A plastic fork holds a 6 kg tool by its flange, and your part is the stiff core that takes the load to the magazine plate. Measure from the tool's axis, y toward the mouth, depths from the plate.

M6 screws on 12 mm washers clamp it at (±18.5, −67.5), 7.5 kN each. It also carries two 5 mm m6 dowels at (±18.5, −58), standing 5.5 mm into the plate; their pitch must not depend on plastic.

Acetal is moulded round it, 0.15 to 13.15 mm deep, and wants at least 1.5 mm of cover, except on and beside the clamped faces. Keep clear of its pocket (13.5 × 15.5 mm, centred at y −59.5, down to 8.2 mm) and of a 4 mm hole at (±26.2, −10.1). The tool bears at (±22, 0), 6.4 mm deep, on a ridge whose crest has a 20.6 mm radius.

Worst load is 148 N per side along the axis; droop under 0.5 mm. Quantity: 20,000 yearly.

The load lands 67.5 mm ahead of the screws, and near the tool there is room for only a sliver of metal. That sliver is a prong 2.2 mm wide and 3.6 mm high, reaching 1 mm past the axis. At its neck 148 N × 8.3 mm over 4.0 mm³ gives 307 MPa, so I choose 42CrMo4, which yields at about 400 MPa even annealed.

Behind it a tongue 5.5 mm thick runs to each pad. A tray passing under the pocket joins both sides, so one piece of steel sets the dowels' pitch. Investment casting forms all this without milling away most of a block.

The screw seats, pad faces and holes are then machined, leaving 8.65 mm of steel under each washer. Dowel holes are reamed 4.98 mm for a press fit. The edges of prongs, tongues and tray are rounded to 0.8 mm, since shrinking acetal cracks at sharp ones. A 4 mm hole in each tongue lets the plastic tie through.

CAD program (build123d, mm):

```python
"""Insert. The origin lies on the tool's axis, level with the fork's far face.
z rises toward the plate, which lies at z = 13.15, so a depth from the plate is 13.15 - z."""

from functools import cache
from math import cos, radians, sin, sqrt, tan
from build123d import *

FLANGE_R, GROOVE_W, GROOVE_ANGLE = 23, 8, 60  # BT30 flange and V groove, MAS 403
THICK = 13
PARTING, DRAFT = 5, 1
REAR_X, REAR_Y, REAR_R, REAR_STEP, REAR_SLOPE = 22, -74.5, 220, 0.4, 0.8
BASE_X, BASE_Y, SPLAY = 26.5, -71, 6
KNEE_Y, KNEE_R = -5, 60
SLOT_R = 6.5
SLOT_Y = -39.5
POCKET_W = 13.5
POCKET_L = 15.5
POCKET_Y = -59.5
POCKET_R = 2
RECESS_W = 12.8  # room for an M6 screw on its ISO 7089 washer, and for an anvil behind the pin
SEAT_PLAY, CREST_R = 0.15, 20.6
RIDGE = 3.7  # how far it stands out from each head
FLANK_PLAY = 0.15  # on the heads, so that they bear on the flange's rim and don't wedge in its groove
SEAT_R = FLANGE_R + SEAT_PLAY
FLANK_SLOPE = tan(radians(GROOVE_ANGLE / 2))
GROOVE_Z = PARTING + GROOVE_W / 2 - FLANK_PLAY - RIDGE * FLANK_SLOPE
SLIT_R, SLIT_W, SLIT_START, SLIT_END = 30.1, 2, 7, -21
HORN_X, HORN_Y, THROAT = 24.5, 3.9, (22.5, 6.2)  # the seat's tip, and the head's shoulder across the slit
SHOULDER, TIP_X, TIP_Y, HEEL_Y = (32, 9.5), 26, 18.3, 7.5
NOSE_X, NOSE_Y, NOSE_R, RAMP = 20.7, 8, 2, 6
BOLT_X, BOLT_Y, BOLT_D = 18.5, -67.5, 6.5  # clearance for M6
PIN_Y = -58
PIN_D = 5
PIN_FIT, PIN_LEAD = 0.02, 0.2  # pressed into the pad
PAD_IN, PAD_OUT, PAD_FRONT, PAD_REAR, PAD_R = 9.5, 25, -51.5, -71.5, 2
STEP_X, STEP_Y = 9, -66.5  # the pad widens toward its rear
PAD_TOP, SCREW_SEAT = THICK + 0.15, PARTING - 0.5  # both proud of the plastic, so that the screws clamp steel only
TAB_X, TAB_FRONT, TAB_REAR = 30, -59, -69.5  # the tab ends flush with the side wall, short of TAB_X
PAD_LOW, EAR_X = 3.5, 24.4  # as cast; the screw's seat is milled into both
NOTCHES = [(25.8, TAB_REAR, 0.5), (24.8, -70.3, 0.5), (23.8, -69, 0.4), (21.3, -70.8, 0.3), (22.5, -71.5, 0.5), (21.7, -72.7, 0.7),
           (14.2, -71.7, 0.6), (15, -70.4, 0.4), (13, -68.2, 0.6), (12, -69.4, 0.8), (12.5, PAD_REAR, 0.6)]
FRAME_LOW, FRAME_TOP, FRAME_EDGE_R = 4, 9.5, 0.8
FRAME = [(22.6, -71.3, 1.5), (24.6, -69, 1.5), (24.6, -50, 5), (29.5, -15, 2.5),
         (21.5, -15, 3), (17.5, -20, 15), (11.3, -23.7, 3), (9.2, -47.9, 7)]
TRAY_W, TRAY_L, TRAY_R, TRAY_COVER = 21, 23, 4, 2
TRAY_LOW, TRAY_FLOOR, TRAY_TOP = 1.6, 3.2, 11
KEY_D, KEY_AT = 4, (18.5, -38)  # the melt ties both covers together through the tongue
PRONG_H = 3.6
PRONG = [(22.2, 1, 1), (22.2, -10.8, 21.5), (12, -18.8, 1.5), (12, -27, 1), (27, -27, 1),
         (27, -17, 1), (22, -11, 4.5), (24.4, -5, 17), (24.4, 1, 1)]


def polar(radius, angle):
    return Vector(radius * cos(radians(angle)), radius * sin(radians(angle)))


def both_sides(points):
    return [(side * x, y) for x, y in points for side in (1, -1)]


def pair(shape):
    return [shape, shape.mirror(Plane.YZ)]


def round_corners(sketch, corners):
    for *at, radius in corners:
        if radius:
            fillet(sketch.vertices().sort_by_distance(Vector(*at))[0], radius)


def rounded(corners):
    """A face through corners."""
    with BuildSketch(mode=Mode.PRIVATE) as sketch:
        Polygon([corner[:2] for corner in corners], align=None)
        round_corners(sketch, corners)
    return sketch.face()


def drafted(face, start, end, end_r=0, angle=DRAFT):
    """A prism of face between two heights, which narrows toward end and may be rounded there."""
    way = (0, 0, end - start)
    with BuildPart(mode=Mode.PRIVATE) as part:
        extrude(Pos(Z=start) * face, abs(end - start), dir=way)
        draft(part.faces().filter_by(lambda f: abs(f.normal_at().Z) < 0.5), Plane((0, 0, start), z_dir=way), angle)
        if end_r:
            fillet(part.faces().sort_by(Axis((0, 0, 0), way))[-1].edges(), end_r)
    return part.part


def side_wall(y):
    return BASE_X + (y - BASE_Y) * tan(radians(SPLAY)), y


def plan():
    """The fork's outline on the parting plane."""
    rear = (0, REAR_Y + REAR_R - sqrt(REAR_R ** 2 - REAR_X ** 2))
    knee = side_wall(KNEE_Y)
    nose = Vector(NOSE_X + NOSE_R, NOSE_Y) + polar(NOSE_R + RIDGE, 180 - RAMP)
    lip, heel = [(nose.X + (y - nose.Y) * tan(radians(RAMP)), y) for y in (TIP_Y, HEEL_Y)]
    horn_tip = (sqrt(CREST_R ** 2 - HORN_Y ** 2), HORN_Y)
    with BuildSketch(mode=Mode.PRIVATE) as sketch:
        with BuildLine():
            # Base, side and head
            RadiusArc(rear, (REAR_X, REAR_Y), REAR_R)
            Polyline((REAR_X, REAR_Y), (BASE_X, BASE_Y), knee, SHOULDER, (TIP_X, TIP_Y), lip, heel, THROAT, polar(SLIT_R, SLIT_START))
            # Slit, with a round eye at the finger's root
            slit = CenterArc((0, 0), SLIT_R, SLIT_START, SLIT_END - SLIT_START)
            eye = CenterArc(polar(SLIT_R - SLIT_W, SLIT_END), SLIT_W, SLIT_END, -270)
            horn_back = polar((eye @ 1).length, SLIT_START - 2)
            RadiusArc(eye @ 1, horn_back, -horn_back.length)
            Polyline(horn_back, (HORN_X, HORN_Y), horn_tip)
            # Seat and central slot
            slot = CenterArc((0, SLOT_Y), SLOT_R, -90, 90 - SPLAY)
            wall = IntersectingLine(slot @ 1, slot % 1, CenterArc((0, 0), CREST_R, -90, 90, mode=Mode.PRIVATE))
            RadiusArc(horn_tip, wall @ 1, CREST_R)
            Line(slot @ 0, rear)
        make_face()
        round_corners(sketch, [(REAR_X, REAR_Y, 2), (BASE_X, BASE_Y, 2.5), (knee, KNEE_R), (SHOULDER, 2), (TIP_X, TIP_Y, 1.5),
                               (lip, 2), (heel, 2.5), (THROAT, 8), (slit @ 0, 2.5), (eye @ 1, 1), (horn_back, 1.5),
                               (HORN_X, HORN_Y, 2), (horn_tip, 0.6), (wall @ 1, 0.8)])
        mirror(about=Plane.YZ)
    return sketch.face()


def flange_sections(at, outward, play=0):
    """The room that the holder's flange takes above and below the ridge, as two upright faces."""
    plane = Plane(at, x_dir=outward, z_dir=outward.cross(Vector(0, 0, 1)))
    reach, faces = RIDGE + 0.3, []
    for way, end in ((1, THICK + 1), (-1, -1)):
        foot = GROOVE_Z + way * (GROOVE_W / 2 - play)
        lean = abs(end - foot) * tan(radians(DRAFT))
        faces.append(plane * rounded([(0, foot, 0), (lean, end, 0), (-reach, end, 0), (-reach, foot - way * reach * FLANK_SLOPE, 0)]))
    return faces


@cache
def form():
    """The fork's outer form, which body and insert share."""
    with BuildPart(mode=Mode.PRIVATE) as flange:
        # Along the head's ramp and round its nose
        with BuildLine() as path:
            nose = CenterArc((NOSE_X + NOSE_R, NOSE_Y), NOSE_R, 180 - RAMP, 70)
            ramp = PolarLine(nose @ 0, TIP_Y, 90 - RAMP)
            PolarLine(nose @ 1, 2 * NOSE_R, direction=nose % 1)
        for section in flange_sections(ramp @ 1, polar(1, -RAMP), FLANK_PLAY):
            sweep(section, path.wire())
        split(bisect_by=Plane.ZX.offset(HORN_Y + 0.5))
        # Round the seat, then straight on to the slit, so that the flange passes freely
        revolve(flange_sections((0, -SEAT_R), Vector(0, -1)), Axis.Z, 90)
        extrude(flange_sections((SEAT_R, 0), Vector(1, 0)), HORN_Y + 0.2, dir=(0, 1, 0))
    outline = plan()
    with BuildPart(mode=Mode.PRIVATE) as part:
        # The far half steps in a little at the parting line, and slopes at the rear
        add(drafted(outline, THICK, 0))
        split(bisect_by=Plane.XY.offset(PARTING), keep=Keep.BOTTOM)
        with Locations((0, REAR_Y - sqrt(REAR_R ** 2 - REAR_X ** 2), PARTING / 2)):
            Cone(REAR_R + REAR_SLOPE, REAR_R + REAR_STEP, PARTING, mode=Mode.SUBTRACT)
        add(drafted(outline, PARTING, THICK))
        add(pair(flange.part), mode=Mode.SUBTRACT)
    return part.part


def recesses(depth):
    """The room behind each bolt hole and pin, open to the rear."""
    with BuildSketch(mode=Mode.PRIVATE) as slot:
        SlotCenterPoint((BOLT_X, REAR_Y), (BOLT_X, PIN_Y), RECESS_W)
    return pair(drafted(slot.face(), 0, depth))


@cache
def casting():
    """The insert before it is machined: the frame with its prongs, both pads, and an ear beside each screw's head."""
    frame = FRAME + [(-x, y, radius) for x, y, radius in reversed(FRAME)]
    pad = [(STEP_X, STEP_Y, 1), (PAD_IN, STEP_Y + 1, 1), (PAD_IN, PAD_FRONT, PAD_R), (PAD_OUT, PAD_FRONT, PAD_R), (PAD_OUT, TAB_FRONT, PAD_R),
           (TAB_X, TAB_FRONT, 0), (TAB_X, TAB_REAR, 0), *NOTCHES, (STEP_X, PAD_REAR, 0.8)]
    ear = [(EAR_X, TAB_REAR + 1, 0), (TAB_X, TAB_REAR + 1, 0), (TAB_X, TAB_FRONT - 1, 0), (EAR_X, TAB_FRONT - 1, 0)]
    with BuildPart(mode=Mode.PRIVATE) as block:
        extrude(Pos(Z=PAD_LOW) * rounded(pad), THICK - PAD_LOW, dir=(0, 0, 1))
        extrude(rounded(ear), PAD_LOW, dir=(0, 0, 1))
        add(form(), mode=Mode.INTERSECT)
        extrude(block.faces().sort_by(Axis.Z)[-1], PAD_TOP - THICK)
    with BuildPart(mode=Mode.PRIVATE) as prong:
        extrude(Pos(Z=GROOVE_Z) * rounded(PRONG), PRONG_H / 2, both=True)
        fillet(prong.edges().filter_by(Plane.XY), FRAME_EDGE_R)
    with BuildPart(mode=Mode.PRIVATE) as part:
        with BuildSketch(Plane.XY.offset(FRAME_LOW)):
            add(rounded(frame))
            with Locations(both_sides([KEY_AT])):
                Circle(KEY_D / 2, mode=Mode.SUBTRACT)
        extrude(amount=FRAME_TOP - FRAME_LOW)
        fillet(part.edges().filter_by(Plane.XY), FRAME_EDGE_R)
        # Tray, hollowed round the pocket
        with BuildSketch(Plane((0, POCKET_Y, TRAY_LOW))):
            RectangleRounded(TRAY_W, TRAY_L, TRAY_R)
        extrude(amount=TRAY_TOP - TRAY_LOW)
        levels = part.edges().group_by(Axis.Z)
        fillet(levels[0] + levels[-1], FRAME_EDGE_R)
        with BuildSketch(Plane((0, POCKET_Y, TRAY_FLOOR))):
            RectangleRounded(POCKET_W + 2 * TRAY_COVER, POCKET_L + 2 * TRAY_COVER, POCKET_R + TRAY_COVER)
        extrude(amount=THICK, mode=Mode.SUBTRACT)
        fillet(part.edges(Select.LAST).filter_by(Plane.XY), FRAME_EDGE_R)
        add(pair(block.part) + pair(prong.part))
    return part.part


with BuildPart() as part:
    add(casting())
    add(recesses(SCREW_SEAT), mode=Mode.SUBTRACT)
    with Locations(Plane.XY.offset(PAD_TOP)):
        with Locations(both_sides([(BOLT_X, BOLT_Y)])):
            Hole(BOLT_D / 2)
        with Locations(both_sides([(BOLT_X, PIN_Y)])):
            CounterSinkHole((PIN_D - PIN_FIT) / 2, PIN_D / 2 + PIN_LEAD, counter_sink_angle=90)

result = part.part
```
